- Rear half of an insulating block that carries three bus jaws on a plug-in 600 V feeder unit. 3,000 a year, indoors, 40 °C air.
- Datum: the joint plane with the front half (z = 0, z toward the bus), on the middle jaw's centre.
- Jaws at x = -72, 0 and 72. Their flat feet are 30 mm long in y, slide 1.25 mm each way, and must rest at z = 2 with air under their edges for cooling.
- The front half locates by two spigots, 10 mm diameter and 3 mm long, at x = ±36.
- Two earthed steel posts, 7.1 mm diameter, at x = ±36 end at z = -7. M5 screws pass through into them.
- An earthed panel lies at z = -16.5.
- Plugging in pushes each jaw toward the panel with 120 N.

The piece must insulate and take the push of the outer jaws, which overhang the posts by 36 mm. Compression-moulded BMC does both; the mould parts at the joint face, and everything draws along z.

A 4 mm web, 26 mm wide, links three pads of 42 x 54 mm. The pads reach well past the jaw feet, which lengthens the surface path round to the panel. Beside a post boss the bending stress is 120 x 27.5 / 69 = 48 MPa on the outer side. On the inner side, reckoning that the posts take no bending, it is (120 x 44.5 - 180 x 8.5) / 69 = 55 MPa with all three jaws pushing, and 120 x 36 / 69 = 63 MPa if the outer two meet the bus first. That is about two thirds of what BMC usually bears.

Each jaw rests on a raised seat of 10 x 22 mm, 2 mm high, so air reaches the rest of its underside. The 17 mm bosses reach back to z = -12 and surround the post ends by 5 mm. Between post recess and spigot recess 3.7 mm of material is left for the screw to clamp. It bears on the post only by the ring between the 5.6 mm hole and the post's 7.1 mm rim, 15 mm². An M5 screw tightened to the usual 3 N m pulls with about 3,000 N, or 200 MPa on that ring, which can crush BMC. These screws are therefore tightened to only 1 N m, which goes on the assembly drawing and gives about 1,000 N and 67 MPa. That still holds the block: an outer jaw that pushes alone lifts it off the far post with 120 x 36 / 72 = 60 N. The bosses stop 4.5 mm short of the panel, so only the posts carry the block.

The model, in build123d:

```python
"""Stab base."""

from build123d import *

ADD = Mode.ADD
CUT = Mode.SUBTRACT
DRAFT = 1
STAB_PITCH = 72
JAW_SEAT = 2
JAWS, POSTS = (STAB_PITCH, 0, -STAB_PITCH), (-STAB_PITCH / 2, STAB_PITCH / 2)


def drafted(sketch, z0, z1, mode=ADD, draft=DRAFT):
    """The sketch at z0, narrowing toward z1."""
    for face in sketch.faces():
        face = face if face.normal_at().Z > 0 else -face
        solid = extrude(face, abs(z1 - z0), taper=draft, mode=Mode.PRIVATE)
        add(Pos(Z=z0) * (solid if z1 > z0 else solid.mirror(Plane.XY)), mode=mode)


def block(x0, x1, y0, y1, z0, z1, mode=ADD, r=0, draft=DRAFT):
    with BuildSketch() as plan, Locations(((x0 + x1) / 2, (y0 + y1) / 2)):
        Rectangle(abs(x1 - x0), abs(y1 - y0))
        if r:
            fillet(plan.vertices(), r)
    drafted(plan.sketch, z0, z1, mode, draft)


def boss(points, d, z0, z1, mode=ADD, draft=DRAFT):
    with BuildSketch() as plan, Locations(*points):
        Circle(d / 2)
    drafted(plan.sketch, z0, z1, mode, draft)


def rod(points, d, lo, hi, mode=ADD, plane=Plane.XY):
    with BuildSketch(plane.offset(lo)) as plan, Locations(*points):
        Circle(d / 2)
    extrude(plan.sketch, hi - lo, dir=plane.z_dir, mode=mode)


def holes(points, d, plane=Plane.XY):
    rod(points, d, -500, 500, CUT, plane)


posts = [(x, 0) for x in POSTS]
with BuildPart() as p:
    block(-STAB_PITCH, STAB_PITCH, -13, 13, 0, -4)
    for x in JAWS:
        block(x - 21, x + 21, -27, 27, 0, -4, r=6)
        block(x - 5, x + 5, -11, 11, 0, JAW_SEAT, r=2)  # keeps a cooling gap under the jaw
    boss(posts, 17, -4, -12)
    boss(posts, 8, -12, -7, CUT)
    boss(posts, 10.6, 0, -3.3, CUT)
    holes(posts, 5.6)  # M5 screws, tightened to 1 N m: the posts' rims bear on only 15 mm2 each

result = p.part
```
